This part holds the wheel bearings on a robot's drive arm. Measure from the arm's outer face, outward positive.

The arm is 40 mm thick, with a 50 H7 bore on the axle's line and four M5 threads on a 70 mm circle. The axle comes with two 6004 bearings (20 × 42 × 12 mm) and a 16 mm spacer between them; the stack runs from −8 to +32 mm. It goes in from the arm's inner side, before the gearbox closes that end. The wheel turns close by: its web starts at +36 mm, and inside its rim there is a clear 130 mm circle. The tyre's middle is at +25 mm.

Allow 450 N upward at the tyre, and 225 N sideways at the floor, 80 mm below the axle. The bearings are sealed and must be replaceable. Yearly need: 80.

The sideways force is the harder case: 225 N × 80 mm is 18 N m, or about 640 N on each bearing with their centres 28 mm apart. With the upward load added, the outer one sees up to about 1,080 N. A 6004 takes that easily, so the housing's task is to keep both in line. One 42 H7 bore runs through for both, turned from 6061 bar in the same chucking as the spigot that centres it in the arm.

The spigot is 49.97 mm across and 14 mm long. An 84 × 8 mm flange takes the four M5 screws. Beyond it a 54 mm nose, with a 6 mm wall, ends at 34 mm, 2 mm short of the wheel's web.

At the outer end a 2 mm lip with a 36 mm opening stops the outer bearing. At the inner end a circlip groove, 44.5 mm across, closes the stack with 0.3 to 0.4 mm of end play, depending on where the ring sits in its groove. The bearings therefore go in and out from the arm's inner side.

CAD program (CadQuery, mm):

```python
"""Axle housing."""

import cadquery as cq

CLEAR = {3: 3.4, 4: 4.5, 5: 5.5, 6: 6.6, 8: 9}  # clearance holes
ARM_BOSS = 84
PILOT = 50
BOLT_CIRCLE = 70
BEARING_OD = 42
BEARING_W = 12
BEARING_GAP = 16
HOUSING_SPIGOT, HOUSING_FLANGE, HOUSING_NOSE, HOUSING_L, HOUSING_LIP, HOUSING_MOUTH = 14, 8, 54, 34, 2, 36
BEARINGS_L = 2 * BEARING_W + BEARING_GAP
SHOULDER = HOUSING_L - HOUSING_LIP - BEARINGS_L  # of the axle, from the arm's outer face
END_PLAY = 0.3
BORE_CLIP_GROOVE = 44.5  # groove diameter


def turned(*points):
    """A section about z, from (radius, z) points, revolved."""
    return cq.Workplane("XZ").polyline(points).close().revolve(360, (0, 0, 0), (0, 1, 0))


LEAD_IN = 0.5
CLIP_GROOVE_W = 1.85  # DIN 472
CLIP_GROOVE_Z = SHOULDER - END_PLAY - CLIP_GROOVE_W
SPIGOT_D = PILOT - 0.03

bore, back, c = BEARING_OD / 2, -HOUSING_SPIGOT, LEAD_IN
housing = turned(
    (bore + c, back), (SPIGOT_D / 2 - c, back), (SPIGOT_D / 2, back + c), (SPIGOT_D / 2, 0), (ARM_BOSS / 2, 0), (ARM_BOSS / 2, HOUSING_FLANGE),
    (HOUSING_NOSE / 2, HOUSING_FLANGE), (HOUSING_NOSE / 2, HOUSING_L - 1), (HOUSING_NOSE / 2 - 1, HOUSING_L), (HOUSING_MOUTH / 2, HOUSING_L),
    (HOUSING_MOUTH / 2, HOUSING_L - HOUSING_LIP), (bore, HOUSING_L - HOUSING_LIP), (bore, back + c),
)
clip_groove = cq.Workplane("XY", origin=(0, 0, CLIP_GROOVE_Z)).circle(BORE_CLIP_GROOVE / 2).extrude(CLIP_GROOVE_W)
housing = (
    housing.cut(clip_groove)
    .copyWorkplane(cq.Workplane("XY", origin=(0, 0, HOUSING_FLANGE)))
    .polarArray(BOLT_CIRCLE / 2, 45, 360, 4)
    .hole(CLEAR[5])
)

result = housing
```
